In three places on a horn, two thin tubes pass each other with a gap of only 2.7 mm. Left free they can buzz against each other or shift when a slide is pulled, so this part bridges the gap and is soldered to both.

Taking the middle of the gap as datum, a 14 mm tube lies on one side each time. On the other side is a 15 mm tube in two places, parallel to the first, and a 17 mm tube in the third, crossing at about 19 degrees. One part should serve all three. There is no load beyond handling, and the place gets damp. 1,800 a year.

With 2.7 mm to fill there is no room for a shaped strut, so this is a plain slug of 6 mm brass bar, turned to size and hollowed at both ends on the mill. Free-cutting brass suits both steps and takes soft solder.

It is 2.6 mm long between the hollows, leaving about 0.05 mm a side. To serve all three places both hollows get the radius of the largest tube, 8.5 mm. A tighter one would ride on its rim there.

On a 14 mm tube the fit is looser: the gap grows to about 0.2 mm at the foot's edge, and a little more where the tubes cross. Solder still fills that, and one part number replaces three.

The model, in OpenSCAD:

```openscad
// Spacer.

$fn = 96;

STAY_FOOT_D = 6;
COPE = 1;

SPACER = [2.6, 8.5, 8.5];  // length, radii of the two copes

// Its feet are coped to tubes of radius r0 and r1 that run along x.
module stay(length, r0, r1) {
    difference() {
        cylinder(d = STAY_FOOT_D, h = length + 2 * COPE, center = true);
        for (tube = [[-length / 2 - r0, r0], [length / 2 + r1, r1]])
            translate([0, 0, tube[0]])
                rotate([0, 90, 0])
                    cylinder(r = tube[1], h = 2 * STAY_FOOT_D, center = true, $fn = 192);
    }
}

stay(SPACER[0], SPACER[1], SPACER[2]);
```
